Both faces of a tray panel need the same wear surface, one piece each, so 1,000 a year. The panel under it is 14 mm thick, a plywood middle with solid wood edges, and must not bow in heated rooms or mark under wet glasses. Its outline is 600 x 432 mm over four corner ears; the ends are set back 11 mm between ears 41 mm wide, with flanks at 35 degrees to the tray's end edges, 20 mm blends and 10 mm outer corners. Once faced, the panel's edges are rounded to 3 mm.

Sliced teak, 0.6 mm thick and oiled, stands up to wet glasses and matches solid wood edges. Thin as it is, its movement cannot strain the plywood, and the same sheet on both faces keeps the pull equal, so the panel stays flat. The grain runs lengthwise.

The sheet is spliced and pressed on 10 mm oversize. It is then scored and routed together with the panel, so the outline needs no matching by hand.

The 3 mm edge rounding cuts through it. At the glue face its rim lies 1.2 mm inside the panel's outline and at the top 3 mm inside, so it runs out in the curve and leaves no upright edge to catch. The drawback is that 0.6 mm allows only light sanding later.

The part in CadQuery (millimetres):

```python
"""Veneer. Its glue face is z = 0; its rim runs out into the lippings' rounded edge."""

import math
import cadquery as cq

LEG_SPAN = 610
LEG_D = 30
TOP_PLAY = 1  # between each recessed end and the legs
TOP_L = LEG_SPAN - LEG_D - 2 * TOP_PLAY
TOP_W = 432
EAR_L = 11
EAR_W = 41  # the flanks meet the round of the legs after about 1 mm of slip, along or across
EAR_SLOPE = 35
EAR_BLEND = 20
CORNER_R = 10
CORE_T = 14  # levelled from 15 mm plywood
VENEER_T = 0.6
TOP_T = CORE_T + 2 * VENEER_T
EDGE_R = 3
EAR_X, EAR_Y = TOP_L / 2 + EAR_L, TOP_W / 2 - EAR_W
EAR = [(TOP_L / 2, EAR_Y - EAR_L / math.tan(math.radians(EAR_SLOPE)), EAR_BLEND), (EAR_X, EAR_Y, EAR_BLEND), (EAR_X, TOP_W / 2, CORNER_R)]
TOP_SIDE = EAR + [(-x, y, r) for x, y, r in reversed(EAR)]
TOP_CORNERS = TOP_SIDE + [(-x, -y, r) for x, y, r in TOP_SIDE]


def top_shape():
    """The pressed panel as routed; lippings and veneers are what this leaves of them."""
    panel = (
        cq.Workplane("XY")
        .polyline([(x, y) for x, y, _ in TOP_CORNERS])
        .close()
        .extrude(TOP_T / 2, both=True)
    )
    for x, y, radius in TOP_CORNERS:
        panel = panel.edges("|Z").edges(cq.selectors.NearestToPointSelector((x, y, 0))).fillet(radius)
    return panel.faces("|Z").edges().fillet(EDGE_R)


result = (
    top_shape()
    .translate((0, 0, -CORE_T / 2))
    .intersect(cq.Workplane("XY").rect(2 * TOP_L, 2 * TOP_W).extrude(TOP_T))
)
```
